The sprockets that drive our dock's carriage along a fixed chain tend to climb out of it. Rollers on the carriage are to prevent that by running under a ledge along each rail. Design the ledge.

Take the rail's outer face and its top as datum. The rollers are 47 mm in diameter, lie from 19 to 43 mm outside the face, and have their tops 36.5 above the rail's top. They want 0.5 mm of play. The carriage's side plate begins 44 mm out and wanders by 2. Inside the face's plane the chain needs all the room. The rail's face is flat from 15 mm below its top downward.

Each roller can push up with 6 kN. Each side has an 18 m run, made from 6 m stock; six docks a year.

An unequal angle does this as rolled: 80 x 40 x 8 mm, with the long leg upright against the rail and the short one outward at the top. The ledge's underside lies 37 mm above the rail, which gives the 0.5 mm of play.

The upright leg reaches 45 mm above the rail's top and 35 below it, so that 20 mm of it lies on the flat face for welding. The ledge ends 40 mm out, 4 short of the side plate, and still covers 21 mm of the roller.

The load acts 21.5 mm from the upright leg. If only 45 mm of length bends, the stress is 6,000 x 21.5 / (45 x 8² / 6) = 270 MPa. Mild steel would yield, so it is S355.

That holds along a length, but not at a loose end, where only half as much bends: 6,000 x 21.5 / (22.5 x 8² / 6) = 540 MPa, and S355 would yield too. The rollers cross two joints in each run. There the angles must be butt-welded to each other through their full thickness, and the ledge's underside dressed flush.

Pieces are 6,000 mm, sawn and painted.

The part in CadQuery (millimetres):

```python
"""Hold down angle, drawn upside down and lying along z.

x runs outward from the rail's outer face, y downward from the ledge's top, which is 45 above the rail's top.
"""

import cadquery as cq

# a sawn length of stock section
w, h, length, wall = 40, 80, 6000, 8

# the angle's corner lies on the axis
result = (
    cq.Workplane("XY")
    .polyline([(0, 0), (w, 0), (w, wall), (wall, wall), (wall, h), (0, h)])
    .close()
    .extrude(length)
)
```
